The tail closes the stern of a small toy submarine and keeps its battery cover in. A child twists it off by hand to change cells, yet it must hold a 90 N pull.

Take x aft from the bow window, on the craft's axis. The body ends at x = 81, radius 23.8. Its collar has pockets of radius 22.1 above and below, lug grooves of radius 22.85 behind a lip from x 79.5 to 81, and a small detent hump in each pocket. The turn is 19°, and only one orientation may fit. Inside the collar lies the sealed hull, of radius 20.75, which ends at x 82.5. The battery cover inside has a flange of radius 20.75 ending at x 84.1, a cone narrowing to radius 15 at x 88, and a grip of radius 8.5 ending at x 95.1. Contacts push it aft with up to 10 N. Two thruster guards stand 23.07 from the axis, one on each side at 39° below the level, and the tail is drawn off between them.

It works flooded, in fresh water. Yearly need: 100,000.

A twist lock needs no tool and no loose parts. ABS suits it because the detents must flex, and injection moulding forms lugs, fingers and cone in one piece.

Two skirts of radius 22 centre the tail in the collar. Four lugs reach radius 22.75; about 17 mm of their arc bears on the lip with 0.65 mm of overlap, which gives 8 MPa at 90 N. The upper and lower pairs differ in angle, so the tail fits one way only.

Each skirt has a spring finger 1.8 mm thick. Lifted 0.5 mm at 11 mm from its root, it strains by 3 x 1.8 x 0.5 / (2 x 11²) = 1.1%.

A step at x 84.1 stands behind the cover's flange. The flange's radius of 22.4 passes the thruster guards by 0.67 mm. The index tab reaches radius 23.2, but stays within 30° of the top, well away from them. The cone is about 1.4 mm thick and clears the grip by 1 mm at its end. A 6 mm hole and four slots let it flood and vent. A ring on four struts finishes the stern.

The part in FreeCAD (millimetres):

```python
"""Tail."""

import math
import FreeCAD as App
import Part
from FreeCAD import Vector

PORT, STARBOARD = -1, 1
SIDES = (PORT, STARBOARD)
WALL = 1.2
THICK_WALL = 1.5
SHELL_R = 22.5
SHELL_IN = 21.4
SHELL_END = 81
TAIL_FLANGE_END, CONE_END, NECK_END, RING_FRONT, LENGTH, RING_R = 85.1, 94.6, 97.6, 102.2, 106, 13.1
SKIRT_R = (20.95, 22)
SKIRT_EDGE = 13.4
LUG_X, LUG_R = (77.8, 79.4), 22.75  # four lugs: under 20 MPa in skirt and collar at a pull of 90 N
LUG_AT = {1: ((-45, -30), (30, 45)), -1: ((-26, -18), (22, 42))}  # degrees; unequal above and below, so that the tail goes on one way only
FINGER_Y, FINGER_THICK, FINGER_SLOT = (-6.5, 5.6), 1.8, 1  # a detent finger in each skirt
DETENT_Y = 4.5
DETENT_H = 0.7
DETENT_FLANK = 40
COVER_END = 84.1

ORIGIN, X_AXIS = Vector(0, 0, 0), Vector(1, 0, 0)


def sin(degrees):
    return math.sin(math.radians(degrees))


def tan(degrees):
    return math.tan(math.radians(degrees))


def outline(*points):
    """A closed face through the points; a third number rounds that corner."""
    corners = [Vector(p[0], p[1], 0) for p in points]
    bends = []
    for i, p in enumerate(points):
        corner = corners[i]
        if len(p) > 2:
            back = (corners[i - 1] - corner).normalize()
            on = (corners[(i + 1) % len(corners)] - corner).normalize()
            half_angle = back.getAngle(on) / 2
            reach = p[2] / math.tan(half_angle)
            middle = corner + (back + on).normalize() * (p[2] / math.sin(half_angle) - p[2])
            bends.append((corner + back * reach, middle, corner + on * reach))
        else:
            bends.append((corner,))
    edges = []
    for before, here in zip(bends[-1:] + bends[:-1], bends):
        edges.append(Part.LineSegment(before[-1], here[0]).toShape())
        if len(here) > 1:
            edges.append(Part.Arc(*here).toShape())
    return Part.Face(Part.Wire(edges))


def rectangle(x0, x1, y0, y1, r=0):
    return outline(*[(x, y, r) if r else (x, y) for x, y in ((x0, y0), (x1, y0), (x1, y1), (x0, y1))])


def turned(*points):
    """An outline of (x, radius) revolved about X."""
    return outline(*points).revolve(ORIGIN, X_AXIS, 360)


def raised(face, start, end):
    """The face extruded from one level to another."""
    return face.translated(Vector(0, 0, start)).extrude(Vector(0, 0, end - start))


def block(x0, x1, y0, y1, z0, z1, r=0):
    return raised(rectangle(x0, x1, y0, y1, r), z0, z1)


def rolled(shape, angle):
    """The shape turned about X."""
    return shape.rotated(ORIGIN, X_AXIS, angle)


def lug_ends(angles):
    """Both ends of a lug across the craft, as it lies in the upper half; the tail locks toward +Y."""
    return [(SKIRT_R[1] + LUG_R) / 2 * sin(angle) for angle in angles]


def tail_cone(wall=0.0):
    """The cone and its neck; with a wall, the room in them."""
    return turned((SHELL_END + 1, 0), (SHELL_END + 1, 20.3 - wall * 1.25), (TAIL_FLANGE_END, 20.2 - wall * 1.25), (CONE_END, 12.2 - wall * 1.2, 2), (NECK_END - wall - 0.1, 11.9 - wall, 0.5), (NECK_END - wall, 10.2 - wall), (NECK_END - wall, 0))


def tail_vents():  # behind the flange the cone's air leaves above and its water below
    return [block(TAIL_FLANGE_END + 0.2, TAIL_FLANGE_END + 1.8, side * 1.8, side * 5.4, up * 22, up * 14, r=0.6) for side in SIDES for up in (1, -1)]


def finger_slot():
    """Frees the detent finger from the skirt, as it lies in the upper half."""
    back, (root, tip) = LUG_X[0] + FINGER_THICK, FINGER_Y
    plan = outline((LUG_X[0] - 1, tip), (back, tip), (back, root, 0.4), (back + FINGER_SLOT, root, 0.4), (back + FINGER_SLOT, tip + FINGER_SLOT, 0.5), (LUG_X[0] - 1, tip + FINGER_SLOT))
    return raised(plan, 18, 24)


(seat, skirt), flange, nose = SKIRT_R, SHELL_R - 0.1, LUG_X[0] - DETENT_H
tail = tail_cone()
tail = tail.fuse(turned((SHELL_END, 0), (SHELL_END, skirt + 0.2), (SHELL_END + 0.1, flange), (SHELL_END + 0.9, flange), (SHELL_END + 1.1, flange - 0.35), (COVER_END - 0.7, flange - 0.35), (COVER_END - 0.5, flange),
                        (TAIL_FLANGE_END - 0.9, flange), (TAIL_FLANGE_END - 0.15, flange - 0.7), (TAIL_FLANGE_END, 20), (TAIL_FLANGE_END, 0)))
tail = tail.fuse(turned((SHELL_END + 0.15, seat + 0.5), (SHELL_END + 0.2, flange + 0.8), (SHELL_END + 1.7, flange + 0.8), (SHELL_END + 1.8, seat + 0.5)).common(block(70, 90, -4, 4, 0, 30)))  # index tab
tail = tail.fuse(turned((RING_FRONT, RING_R - WALL), (RING_FRONT + 0.2, RING_R, 0.3), (LENGTH - 0.2, RING_R, 0.3), (LENGTH, RING_R - WALL + 0.06)))

rib = raised(outline((TAIL_FLANGE_END + 0.8, 19), (TAIL_FLANGE_END + 1.6, 20.2), (CONE_END - 1, 14.3), (CONE_END - 0.4, 12)), -0.6, 0.6)
strut = raised(outline((NECK_END - 0.7, 10.2), (NECK_END - 0.7, 11.7), (RING_FRONT + 0.6, RING_R - 0.2), (LENGTH - 0.5, RING_R - 0.2), (LENGTH - 0.6, RING_R - WALL - 0.4), (RING_FRONT, RING_R - WALL - 0.6)), -1, 1)
for turn in range(0, 360, 90):
    tail = tail.fuse(rolled(rib, turn))
    tail = tail.fuse(rolled(strut, turn))
tail = tail.removeSplitter()

for up in (1, -1):
    half = 90 - 90 * up
    # the skirt starts 1 mm too thick inside; the bore below brings it to the seat
    ring = turned((nose, seat - 1), (nose, skirt - 0.3), (LUG_X[0], skirt), (SHELL_END + 0.5, skirt), (SHELL_END + 0.5, seat - 1))
    tail = tail.fuse(rolled(ring.common(block(70, 90, -30, 30, SKIRT_EDGE, 30)), half))
    flanks = (DETENT_Y - 0.1 - DETENT_H / tan(DETENT_FLANK), FINGER_Y[1])
    ahead = outline((70, -30), (LUG_X[0], -30), (LUG_X[0], flanks[0]), (nose, DETENT_Y - 0.1), (nose, DETENT_Y + 0.1), (LUG_X[0], flanks[1]), (LUG_X[0], 30), (70, 30))
    tail = tail.cut(rolled(raised(ahead, 0, 30), half))
    tail = tail.cut(rolled(finger_slot(), half))
    for first, last in map(lug_ends, LUG_AT[up]):
        lug = outline((LUG_X[0], first), (LUG_X[1], first), (LUG_X[1], last - 1), (LUG_X[1] - 0.4, last), (LUG_X[0], last))
        collar = turned((70, SHELL_IN), (70, LUG_R), (90, LUG_R), (90, SHELL_IN))
        tail = tail.fuse(rolled(collar.common(raised(lug, 0, 30)), half))
    tail = tail.removeSplitter()

tail = tail.cut(Part.makeCylinder(seat, COVER_END - 70, Vector(70, 0, 0), X_AXIS))
tail = tail.cut(tail_cone(THICK_WALL))
tail = tail.cut(Part.makeCylinder(3, 3, Vector(NECK_END - 2, 0, 0), X_AXIS))  # lets the cone flood
for vent in tail_vents():
    tail = tail.cut(vent)

result = tail.removeSplitter()
Part.show(result)
```
